- Joins the two outer rails of a lift mast and carries the feet of its two main cylinders.
- Datum: midway between the rails, on their rear faces; x sideways, y rearward.
- Rails: steel channels from x = 320 to 365.
- Cylinders stand on top at x = ±403, y = 70, each held by an M12 screw from below. Each pushes down with up to 24.5 kN.
- A steel rib 15 thick, 165 long and 200 high stands under each side, its outer face at x = 365.
- Inner stages slide past: they reach y = 140 out to x = 248, y = 108 at x = 281, and x = 333 back to y = 74.
- The carriage's side plates stand beside the rails, from x = 371 to 396 and forward from y = 0. When the mast tilts fully back, the tie swings 17 mm toward them.
- Also carried, all with M6 screws: hose clamps behind at x = ±282 and ±346, on a face at y = 170; an oil manifold behind at x = ±20; a tilt sensor 46 deep on top at x = ±32.
- 120 a year.

The inner stages need the middle, so the tie bows round them. Its front edge runs at y = 147, 7 mm behind them, and at x = 338, 5 mm outside. The wings start only at y = 25, which leaves 8 mm to the carriage's side plates at full tilt.

Each cylinder stands 70 mm behind the rail. The neck at the rail is only 27 mm wide, and alone it would see 24.5 kN × 70 / 7200 mm³ = 238 MPa. The rib takes this bending at about 17 MPa, so the tie is welded to rail and rib. What is left is the wing from the rib out to the cylinder, 38 mm of lever on a section 145 wide: 24 MPa in 40 mm plate. The thin rib can't hold this bending sideways, so it runs on into the middle beam, which is 30 mm wide at its slimmest, near x = 262. Even if the rails take none of it, that is 24.5 kN × 45.5 / 8000 mm³ = 139 MPa, under half of the 345 MPa at which this plate yields.

That thickness also gives the rear edge room for M6 threads, so clamps and manifold need no brackets. The middle beam is 48 mm deep, just enough for the 46 mm sensor.

S355 of 40 mm is flame-cut, then drilled in a jig.

The model, in FreeCAD:

```python
"""Foot tie. Here y runs forward, so what lies behind the rails has a negative y; the underside is z = 0."""

import math

import FreeCAD as App
import Part
from FreeCAD import Vector

OUTER_X = 365
TIE_T = 40
TIE_FRONT, TIE_REAR, HOSE_EDGE = -147, -195, -170  # of the outer ties; the hoses lie on their rear edges
MAIN_AT = (403, -70)
CHEEK_X = 338
TILT_SENSOR_Y = -171
TIE_CLAMP_SCREWS = (282, 346)
MANIFOLD_SCREWS = (-20, 20)
PITCH = {3: 0.5, 4: 0.7, 5: 0.8, 6: 1, 8: 1.25, 10: 1.5, 12: 1.75, 14: 2, 16: 2}
CLEAR = {3: 3.4, 4: 4.5, 5: 5.5, 6: 6.6, 8: 9, 10: 11, 12: 13.5, 14: 15.5, 16: 17.5}
AHEAD = Vector(0, 1, 0)
DOWN = Vector(0, 0, -1)
SIDES = (-1, 1)


def shifted(points, by):
    return [(x + by[0], y + by[1]) for x, y in points]


def pair(half):
    return [(-half, 0), (half, 0)]


def both_sides(right):
    """The corners of a symmetric outline, from those of its right half."""
    return right + [(-c[0], *c[1:]) for c in reversed(right)]


def rounded(corners):
    """A face from corners (x, y) or (x, y, radius)."""
    points = [Vector(c[0], c[1], 0) for c in corners]
    ends, arcs = [], []
    for i, corner in enumerate(corners):
        p = points[i]
        if len(corner) == 2:
            ends.append((p, p))
            arcs.append(None)
            continue
        r = corner[2]
        back = (points[i - 1] - p).normalize()
        on = (points[(i + 1) % len(points)] - p).normalize()
        half = back.getAngle(on) / 2
        reach = r / math.tan(half)
        start, end = p + back * reach, p + on * reach
        middle = p + (back + on).normalize() * (r / math.sin(half) - r)
        ends.append((start, end))
        arcs.append(Part.Arc(start, middle, end).toShape())

    edges = []
    for i, arc in enumerate(arcs):
        if arc:
            edges.append(arc)
        edges.append(Part.LineSegment(ends[i][1], ends[(i + 1) % len(ends)][0]).toShape())
    return Part.Face(Part.Wire(edges))


def holes(points, d):
    return [Part.makeCylinder(d / 2, TIE_T, Vector(x, y, 0)) for x, y in points]


def tapped(d, start, way, depth, pitch=None):
    """A blind thread, with its tap drill three pitches deeper."""
    pitch = pitch or PITCH[d]
    core, deep = (d - pitch) / 2, depth + 3 * pitch
    thread = Part.makeCylinder(d / 2, depth, start, way)
    drill = Part.makeCylinder(core, deep, start, way)
    tip = Part.makeCone(core, 0, 0.6 * core, start + way * deep, way)
    return thread.fuse([drill, tip]).removeSplitter()


def outer_tie_sketch(wrap):
    """Bowed back round the inner stages, with a wing for each main cylinder. wrap: the corners from the rail's outer face to the wing."""
    inner = [(254, TIE_FRONT, 15), (273, -128, 15), (CHEEK_X, -128, 15), (CHEEK_X, 0), (OUTER_X, 0)]
    outer = [(447, -25, 25), (447, -135, 25), (420, HOSE_EDGE, 15), (271, HOSE_EDGE, 5), (255, TIE_REAR, 20)]
    return rounded(both_sides(inner + wrap + outer))


def clamp_threads():
    return [tapped(6, Vector(s * x, HOSE_EDGE, TIE_T / 2), AHEAD, 15) for s in SIDES for x in TIE_CLAMP_SCREWS]


tie = outer_tie_sketch([(OUTER_X, -25, 4)]).extrude(Vector(0, 0, TIE_T))
cuts = holes(shifted(pair(MAIN_AT[0]), (0, MAIN_AT[1])), CLEAR[12])
cuts += clamp_threads()
for x, _ in pair(32):
    cuts.append(tapped(6, Vector(x, TILT_SENSOR_Y, TIE_T), DOWN, 15))
for x in MANIFOLD_SCREWS:
    cuts.append(tapped(6, Vector(x, TIE_REAR, TIE_T / 2), AHEAD, 15))

result = tie.cut(cuts)
Part.show(result)
```
